This is the left front corner upright of the robot's parcel body. The members that meet it are 6063 aluminium tube, welded together. Heights are above ground.

- Rear face: a sill 20 mm wide meets it from 580 to 610 mm, and a roof rail from 976 to 996 mm.
- Inner face: 20 mm cross tubes meet it at 590 to 610 and 976 to 996 mm. The roof's seal needs one level top at 996 mm.
- Outer face: the side skin lies on it, with 4 mm blind rivets at 585, 780 and 930 mm.
- Rear face again: a partition, with the same rivets at 653 and 933 mm.

Below 570 mm the side skin steps inward by 12 mm, across the upright's place. The front end holds 10 kg of parcels and 5 kg of nose and sensors. Half of that, doubled for kerbs, is about 150 N along the upright. Rain can reach it. 40 a year.

A 20 x 20 x 1.5 mm box tube in 6063-T6 matches the width of the tubes that it meets and welds to them without a change of alloy. Where the rivet holes take most away, about 96 mm² remain, so 150 N is only 1.6 MPa. The section is set by flat faces for welding and riveting, not by strength.

The tube is sawn to 422 mm. It ends at 996 mm, level with the roof rail, and starts at 574 mm, which keeps it 4 mm above the step in the skin.

The rivet holes are 4.2 mm. They are drilled once the cage is welded, with the skin and the partition as jigs, so weld shrinkage can't put them out of line. The skin's three holes run through both side walls; the partition's two pierce the rear wall only.

The model, in OpenSCAD:

```openscad
// Left front post.

$fn = 96;

SIDES = [-1, 1]; // left, right
RIVET_HOLE = 4.2;
CAGE = 20;
CAGE_WALL = 1.5;
CAGE_R = 1.5;
CAGE_TOP = 996;
FRONT_SILL_Z = 610;
TALL_CELL_H = CAGE_TOP - CAGE - FRONT_SILL_Z;
TALL_CELL_Z = FRONT_SILL_Z + TALL_CELL_H / 2;
HIGH_RIVETS_Z = [780, 930];
TALL_WALL_RIVET_Z = 140;
STRIP_RIVET_Z = 585;
SCOOP_TOP = 570;
SLIT = 2;
eps = 0.01;

// A length of square cage tube along z.
module cage_tube(start, end) {
    translate([0, 0, start])
        difference() {
            linear_extrude(end - start)
                offset(r = CAGE_R)
                    square(CAGE - 2 * CAGE_R, center = true);
            translate([0, 0, -eps])
                linear_extrude(end - start + 2 * eps)
                    square(CAGE - 2 * CAGE_WALL, center = true);
        }
}

difference() {
    cage_tube(SCOOP_TOP + 2 * SLIT, CAGE_TOP);

    // Holes right through, along x.
    for (z = concat([STRIP_RIVET_Z], HIGH_RIVETS_Z))
        translate([0, 0, z])
            rotate([0, 90, 0])
                cylinder(d = RIVET_HOLE, h = CAGE + 2, center = true);

    // Holes in one wall of the cage tube.
    for (s = SIDES)
        translate([0, -CAGE / 2, TALL_CELL_Z + s * TALL_WALL_RIVET_Z])
            rotate([90, 0, 0])
                cylinder(d = RIVET_HOLE, h = 4 * CAGE_WALL, center = true);
}
```
